This is the middle slope of a clear chute that returns a 48 mm, 105 g die to its tray; the die may tumble onto it from 100 mm. Take x sideways and y backward from the robot's axis, and z up from the deck. The underside runs from y 47, z 48 to y 142, z 96 mm, between a 30.4° slope below and a 37.2° one above, both 5 mm thick. It rests on two upright 5 mm ribs at x 241 and 392 mm. The chute's side walls run straight from x 231 and 402 mm at y −40 to x 192 and 502 mm at y 120, then straight back. Visitors look through it. The other chute is its mirror image, so 240 are needed a year.

I cut it by laser from 5 mm clear acrylic, which cements to its neighbours and leaves a clean edge. A flat pane turned over is its own mirror image, so one shape serves both chutes.

The sides follow the walls with a 0.3 mm gap. The pane is 244 mm wide at its lower edge and widens to 309 mm where the walls turn straight, 84 mm up the slope. The slope is 106.4 mm long and the pane 105.4: the steeper pane above leans 5 × sin 10.4° = 0.9 mm into its upper end, and the missing millimetre makes room for it.

The outer side overhangs its rib by 107 mm. Taken as a 100 mm wide strip, it gives about 7.7 N/mm at the tip. A die falling 100 mm brings 0.10 J, so it pushes with about 40 N and bends the pane to 10 MPa, well within what acrylic bears.

CAD program (build123d, mm):

```python
"""Chute ramp, drawn lying flat: x from the robot's axis, y up the slope from the pane's lower edge, z up from its underside."""

import math
from build123d import *

def polar(radius, angle):
    return radius * math.cos(math.radians(angle)), radius * math.sin(math.radians(angle))


STAND_X = 347
STAND_W = 320
STAND_T = 5
STAND_FRONT = 120
STAND_BACK = 205
STAND_IN = STAND_W / 2 - STAND_T
CHUTE_LINE = [(-33, 1), (47, 48), (142, 96), (STAND_BACK - STAND_T, 140)]  # its underside in side view, from the tray up
CHEEK_FRONT = -40
PANE_GAP = 0.3
CHEEK_LINES = {-1: (231, STAND_X - STAND_IN), 1: (402, STAND_X + STAND_IN)}  # the inner and the outer cheek's face: x at the toe and at the stand


def outline(points):
    """A polygon of corners (x, y) or (x, y, radius)."""
    turn = sum(a[0] * b[1] - a[1] * b[0] for a, b in zip(points, points[1:] + points[:1]))
    with BuildSketch(mode=Mode.PRIVATE) as sketch:
        Polygon(*[p[:2] for p in (points if turn > 0 else points[::-1])], align=None)
        for x, y, radius in (p for p in points if len(p) == 3):
            fillet(sketch.vertices().sort_by_distance((x, y, 0))[0], radius)
    return sketch.sketch


def pane(sketch):
    with BuildPart() as part:
        extrude(sketch, STAND_T)
    return part.part


def chute_slope(k):
    (y0, z0), (y1, z1) = CHUTE_LINE[k:k + 2]
    return math.degrees(math.atan2(z1 - z0, y1 - y0))


def chute_edge(edge, y):
    """The x of the right chute's inner or outer edge at y: along its cheek, then along the stand's side."""
    toe, stand = CHEEK_LINES[edge]
    return toe + (stand - toe) * min((y - CHEEK_FRONT) / (STAND_FRONT - CHEEK_FRONT), 1) - edge * PANE_GAP


k = 1

run, rise = polar(1, chute_slope(k))
front, length = CHUTE_LINE[k][0] - STAND_T * rise, math.dist(*CHUTE_LINE[k:k + 2]) - 1
knee = (STAND_FRONT - front) / run
stations = [0, knee, length] if 0 < knee < length else [0, length]

result = pane(outline([(chute_edge(edge, front + along * run), along) for edge in (1, -1) for along in stations[::edge]]))
```
